This shaft carries the rotor of a direct-drive propeller motor, turns at up to 10,200 rpm and is pulled upward with 9 N. Measured from the motor's mounting face, it runs in two ball bearings of 3 mm bore, at 0 to 4 mm and 16.5 to 20.5 mm; their inner rings are 4.7 mm across. The rotor's aluminium cap has a 4 mm blind bore from 24.2 to 31 mm, and its lower face must stand at exactly 24.2 mm. A DIN 6799 clip for a 2.3 mm groove, 0.6 mm thick, and a 0.2 mm shim go under the lower bearing and should leave 0.1 mm of end float. There are 5 mm of free depth below the face. We need 18,000 a year.

At 18,000 a year, a collar is better upset than turned out of thick bar. The blank is headed in 420 stainless, turned, hardened, and ground where it meets bearings and cap.

- **Journal:** 2.996 mm, a push fit in both bearings.
- **Shoulder:** the step to 4.03 mm at 20.5 mm rests on the upper inner ring. Being under 4.7 mm, it stays clear of the outer ring.
- **Collar:** 5.8 mm across and 1.5 mm high, its top at 24.2 mm. The cap is pressed home against it, so no gauge is needed to set its height.
- **Head:** 4.03 mm gives 0.03 mm of press in the cap, and it ends 1 mm short of the bore's end.
- **Groove:** 0.7 mm wide, from 0.2 to 0.9 mm below the face. On its 2.3 mm core the thrust is 9 / 4.15 = 2.2 MPa.

The part in CadQuery (millimetres):

```python
"""Motor shaft."""

import cadquery as cq

STATOR_Z = 8.5
STATOR_H = 12
STATOR_TOP = STATOR_Z + STATOR_H
BEARING_BORE = 3
CLIP_GROOVE = 2.3
GROOVE_W = 0.7
CLIP_Z = -0.9
SHAFT_END, JOURNAL_D, SHAFT_HEAD_D, SHAFT_TOP = -2.2, BEARING_BORE - 0.004, 4, 30  # the journal is ground to g5
SHAFT_COLLAR_D, SHAFT_COLLAR_H = 5.8, 1.5  # the cap is pressed home against it
CAP_CEILING = 24.2
PRESS = 0.03


def half_section(points):
    """Radius and height of a round piece."""
    return cq.Workplane("XZ").polyline(points).close()


def shaft_profile(stock=0):
    journal, head, collar = JOURNAL_D / 2 + stock, (SHAFT_HEAD_D + PRESS) / 2 + stock, SHAFT_COLLAR_D / 2
    shoulder, under, stop = STATOR_TOP - stock, CAP_CEILING - SHAFT_COLLAR_H - stock, CAP_CEILING + stock
    return [(0, SHAFT_END), (journal - 0.3, SHAFT_END), (journal, SHAFT_END + 0.3), (journal, shoulder), (head, shoulder), (head, under), (collar, under),
            (collar, stop), (head, stop), (head, SHAFT_TOP - 0.3), (head - 0.3, SHAFT_TOP), (0, SHAFT_TOP)]


shaft = half_section(shaft_profile()).revolve(360, (0, 0, 0), (0, 1, 0))
clip_groove = half_section(
    [(CLIP_GROOVE / 2, CLIP_Z), (2, CLIP_Z), (2, CLIP_Z + GROOVE_W), (CLIP_GROOVE / 2, CLIP_Z + GROOVE_W)]
).revolve(360, (0, 0, 0), (0, 1, 0))

result = shaft.cut(clip_groove)
```
